A crawler's electronics tube, 110 mm outside and anodised, rests in two supports. Design the upper half that clamps it down. Four are needed a year.

Datum is the tube's axis. The lower half ends 1 mm below it, is 20 mm thick along the tube, and has M6 threads 66 mm either side. The clamp must close on the tube before the halves touch.

One of the two also carries a gyro, 56 mm across and 28 mm high, on a flat seat parallel to the clamp's split. Its two M4 screws stand 22 mm either side of the axis and reach 8 mm into the seat. Keep both caps the same.

Available room: 88 mm to each side, and 70 mm up to the gyro's seat. Jolts lift each cap with about 50 N. It sits in seawater, and the tube's coating must not be scratched.

Acetal suits this clamp: it doesn't corrode, it insulates the tube from other metal, and it won't scratch the anodising. At four a year I mill it from 20 mm plate, to match the lower half.

The underside is a 55 mm radius on the tube's own centre. The cap ends 1 mm above that centre, so a 2 mm gap remains between the halves and the bolts pull on the tube.

Ears 17 mm high reach out to 74 mm and take the M6 bolts in 6.6 mm holes. The arch is thinnest over the tube's crown, at 6 mm. If the whole 50 N pressed there, with 25 N at each bolt 66 mm away, the bending would be 1.65 N·m on 120 mm³, or 14 MPa, which acetal bears easily.

The top is a flat 61 mm above the axis and about 60 mm wide between its rounded corners, for the gyro. At 22 mm from the middle there are 10.6 mm of plastic over the tube, more than the 8 mm that the M4 screws need.

The model, in OpenSCAD:

```openscad
// Saddle cap.

$fn = 96;
eps = 0.01;

POD_D = 110;
SADDLE_T = 20;
SADDLE_W = 148;
SADDLE_CLAMP_Y = 66;
SADDLE_GAP = 1;
SADDLE_EAR = 18;
SADDLE_CROWN = 61;
SADDLE_TOP_W = 64;
GYRO_BOLT_Y = 22;
SIGNS = [-1, 1];
PITCH = 0.7;  // M4
CLEAR = 6.6;  // M6

// A hole along +z with the drill's point; depth: of the full diameter
module drill(d, depth) {
    r = d / 2;
    rotate_extrude()
        polygon([[0, -eps], [r, -eps], [r, depth], [0, depth + 0.6 * r]]);
}

// A thread of that depth; its core hole goes three pitches deeper.
module tapped(d, depth) {
    drill(d - PITCH, depth + 3 * PITCH);
    translate([0, 0, -eps]) cylinder(d = d, h = depth + eps);
}

function unit(v) = v / norm(v);
function xy(c) = [c[0], c[1]];

// The arc of radius r that rounds corner p between its neighbours a and b
function corner_arc(a, p, b, r) =
    let (
        u = unit(a - p),
        v = unit(b - p),
        half = acos(u * v) / 2,
        centre = p + unit(u + v) * r / sin(half),
        from = p + u * r / tan(half) - centre,
        start = atan2(from[1], from[0]),
        sweep = -sign(cross(u, v)) * (180 - 2 * half),
        n = ceil(abs(sweep) / 360 * $fn)
    )
    [for (i = [0:n]) centre + r * [cos(start + sweep * i / n), sin(start + sweep * i / n)]];

// A flat outline from corners [x, y, radius].
module rounded(corners) {
    n = len(corners);
    polygon([
        for (i = [0:n - 1])
            let (p = xy(corners[i]), r = corners[i][2])
            each r > 0
                ? corner_arc(xy(corners[(i + n - 1) % n]), p, xy(corners[(i + 1) % n]), r)
                : [p]
    ]);
}

module cradle(corners) {
    difference() {
        rounded([
            each corners,
            for (i = [len(corners) - 1:-1:0]) [-corners[i][0], corners[i][1], corners[i][2]]
        ]);
        circle(d = POD_D, $fn = 360);
    }
}

module saddle_cap_outline() {
    cradle([
        [SADDLE_W / 2, SADDLE_GAP, 0],
        [SADDLE_W / 2, SADDLE_EAR, 0],
        [SADDLE_CLAMP_Y - 8.5, SADDLE_EAR, 3.5],
        [SADDLE_CLAMP_Y - 8.5, 40, 10],
        [SADDLE_TOP_W / 2, SADDLE_CROWN, 6]
    ]);
}

module saddle_cap_holes() {
    for (s = SIGNS) {
        translate([s * SADDLE_CLAMP_Y, SADDLE_GAP, SADDLE_T / 2])
            rotate([-90, 0, 0]) drill(CLEAR, SADDLE_EAR);
        translate([s * GYRO_BOLT_Y, SADDLE_CROWN, SADDLE_T / 2])
            rotate([90, 0, 0]) tapped(4, 13);
    }
}

difference() {
    linear_extrude(SADDLE_T) saddle_cap_outline();
    saddle_cap_holes();
}
```
